On a corkscrew's nose a long lever must turn stiffly, so that it stays parked, while a second lever on the same axis turns freely. This part is the pivot that separates the two.

Positions are along the pivot's axis from the handle's middle plane, front positive:
- Handle plates from 1.25 to 2.45 on each side, with holes of 5.0 mm in front and 4.0 mm at the back.
- Long lever's ears from 2.95 to 3.95 on each side, with the same two hole sizes.
- A wave washer, 4.2 mm bore, between back plate and back ear. It must be held at 0.5 mm high, where it pushes with 55 N.
- The free lever's rivet, 2.9 mm, through the centre; that lever's ears begin at 4.35.
- A spring coil of 5.5 mm bore in the middle slot.

Cross load is up to 309 N, shared by the two plates. It goes in from the front, once everything but the free lever and its rivet is in place. 100,000 a year, used wet.

The stiff joint needs a clamp on the back side only, so I make a stepped tube. The front part is 4.85 mm across and the back part 3.85 mm, each 0.15 mm under its holes. The step sits at the back plate's inner face. Once the bush is in, its thin end is rolled out to 5.2 mm over the back ear. Plate, washer and ear are then gripped between step and rim, and rolling to a fixed stop leaves the washer its 0.5 mm.

It is brass C260, cold-extruded, pierced and then annealed. Extrusion hardens the thin end, and rolling it from 3.85 to 5.2 mm stretches its edge by 35%, which would split hard brass. Annealed brass is soft enough to roll over, and it runs well against steel. Half the cross load on the back plate gives 155 / (3.85 x 1.2) = 34 MPa.

The 3.0 mm bore lets the rivet turn. Both ends stop at 4.25 mm, 0.1 mm short of the free lever's ears, so the clamp never touches that lever.

The model, in OpenSCAD:

```openscad
// Lever bush.

$fn = 96;

CORE_T = 2.5;
LINER_T = 1.2;
STEEL = CORE_T / 2 + LINER_T;
WAVE_HIGH = 0.5;
BUSH_HOLES = [5.0, 4.0];  // holes in front and at the back
BUSH_PLAY = 0.15;
BUSH_BORE = 3.0;
FLANGE_D = 5.2;
FLANGE_T = 0.3;
SHEET_T = 1.0;
EAR_Z = STEEL + WAVE_HIGH + SHEET_T;  // outside of the long lever's ears

front = (BUSH_HOLES[0] - BUSH_PLAY) / 2;
back = (BUSH_HOLES[1] - BUSH_PLAY) / 2;
end = EAR_Z + FLANGE_T;

module bush() {
    rotate_extrude()
        polygon([
            [BUSH_BORE / 2, -end],
            [FLANGE_D / 2, -end],
            [FLANGE_D / 2, -EAR_Z],
            [back, -EAR_Z],
            [back, -CORE_T / 2],
            [front, -CORE_T / 2],
            [front, end],
            [BUSH_BORE / 2, end],
        ]);
}

bush();
```
